The main brush of a floor robot is built up on a core that turns at 1,250 rpm, clockwise seen from its driven end, and takes 0.25 N m when something jams it. Measured from its middle, end pieces with flanges at ±77 mm plug into it with hexagons 13.08 across flats and 8 long; it carries two glued bristle strips, flexible, 144 long, with a base 1.9 wide and 2.7 high, and between them two rubber blades moulded on to a cylinder of radius 9, joined at each end by a band 3 wide. The brush should sweep dirt inwards to a suction port 60 wide at its middle, and 60,000 are needed a year.

Sweeping inwards calls for rows in a V. Each bristle strip lies in a groove whose ends lead its middle by about 9 mm, so dirt moves towards the port from both sides. Two opposite rows also keep the core balanced at 1,250 rpm.

The core is a tube of ABS, 18 mm outside and 154 long. It is injection moulded, with a long pin drawn from each end. The pins leave a web of 2 mm in the middle and walls of about 2.6 to 3.2, or 1.5 at the corners of the end sockets. Under the ribs the ABS is thicker, up to about 5 near the middle. That spot sets the cooling time and may sink, so the floors of the grooves must be looked at on the first mouldings. Torque is no problem: 250 N mm over a section modulus of about 760 mm³ at the sockets gives 0.3 MPa.

The grooves are 2 wide and sit in ribs that stand on the tube, so they do not cut into its wall. The ribs stop 3.5 mm from the ends and leave room for the rubber bands.

Each hexagonal socket is 13.0 across and 8.5 deep. The plug therefore presses in by 0.08 and never bottoms.

The two sockets are alike, so the driving end piece also fits the wrong end, and the brush would then sweep dirt outwards, away from the port. A dimple in the face at -Z, 1.5 across and 0.3 deep, therefore marks the driven end. It lies beside a flat of the socket, where the wall is 2.5, and leaves 0.5 on either side. The driving end piece goes in at the dimple, and its flange then covers it.

The model, in CadQuery:

```python
"""Roller core. Its axis is Z, with the driven end at -Z, and it turns from +X to +Y."""

from math import cos, hypot, pi, radians, tan
import cadquery as cq

WALL = 2
DRAFT = 1
CORE_X = 77
CORE_R = 9
CORE_HEX = 13
PLUG_L = 8
ROW_LEAD = 5
GROOVE_R = (9.3, 12)
BAND = (11, 3)
MARK = (1.5, 0.3)  # diameter and depth of the dimple at the driven end


def post(d, z, draft=DRAFT):
    """A drafted round post, or a cored hole, of diameter d at z[0]."""
    height = abs(z[1] - z[0])
    direction = cq.Vector(0, 0, 1 if z[1] > z[0] else -1)
    cone = cq.Solid.makeCone(d / 2, d / 2 - height * tan(radians(draft)), height, cq.Vector(0, 0, z[0]), direction)
    return cq.Workplane(obj=cone)


def row_at(z):
    """How far a row leads, at z from the core's middle: its ends come first, and sweep dirt toward the suction port at the middle."""
    return ROW_LEAD * (2 * abs(z) / CORE_X - 1)


def row(half, short, x, draft=DRAFT):
    """A V-shaped row from x[0] to x[1], with draft, which ends so far short of the core's ends."""
    inset = (x[1] - x[0]) * tan(radians(draft))
    middle, lead = row_at(0), row_at(CORE_X) - row_at(0)
    top = half - inset * hypot(1, lead / CORE_X)  # the sides slant, so their draft is wider across Y
    section = cq.Wire.makePolygon(
        [
            cq.Vector(x[0], middle - half, 0),
            cq.Vector(x[0], middle + half, 0),
            cq.Vector(x[1], middle + top, 0),
            cq.Vector(x[1], middle - top, 0),
        ],
        close=True,
    )
    arm = cq.Solid.extrudeLinear(cq.Face.makeFromWires(section), cq.Vector(0, lead, CORE_X))
    end = CORE_X - short
    ends = (
        cq.Workplane("XZ")
        .polyline([(x[0], -end), (x[0], end), (x[1], end - inset), (x[1], inset - end)])
        .close()
        .extrude(CORE_R, both=True)
    )
    return cq.Workplane(obj=arm).mirror("XY", union=True).intersect(ends)


core = cq.Workplane("XY").circle(CORE_R).extrude(CORE_X, both=True)

ridge = row(2.6, BAND[1] + 0.5, (4, GROOVE_R[1])).cut(row(1, BAND[1] + 2, GROOVE_R, -DRAFT))
for angle in (0, 180):
    core = core.union(ridge.rotate((0, 0, 0), (0, 0, 1), angle))

socket = (
    cq.Workplane("XY", origin=(0, 0, CORE_X))
    .polygon(6, CORE_HEX / cos(pi / 6))
    .extrude(-(PLUG_L + 0.5))
    .rotate((0, 0, 0), (0, 0, 1), 30)
)
bore = post(CORE_HEX - 0.1, (CORE_X - PLUG_L - 0.5, WALL / 2), 0.55)
for tool in (socket, bore):
    core = core.cut(tool).cut(tool.mirror("XY"))

# marks the driven end, midway between a flat of the socket and the outside
core = core.cut(post(MARK[0], (-CORE_X, MARK[1] - CORE_X)).translate(((CORE_HEX / 2 + CORE_R) / 2, 0, 0)))

result = core
```
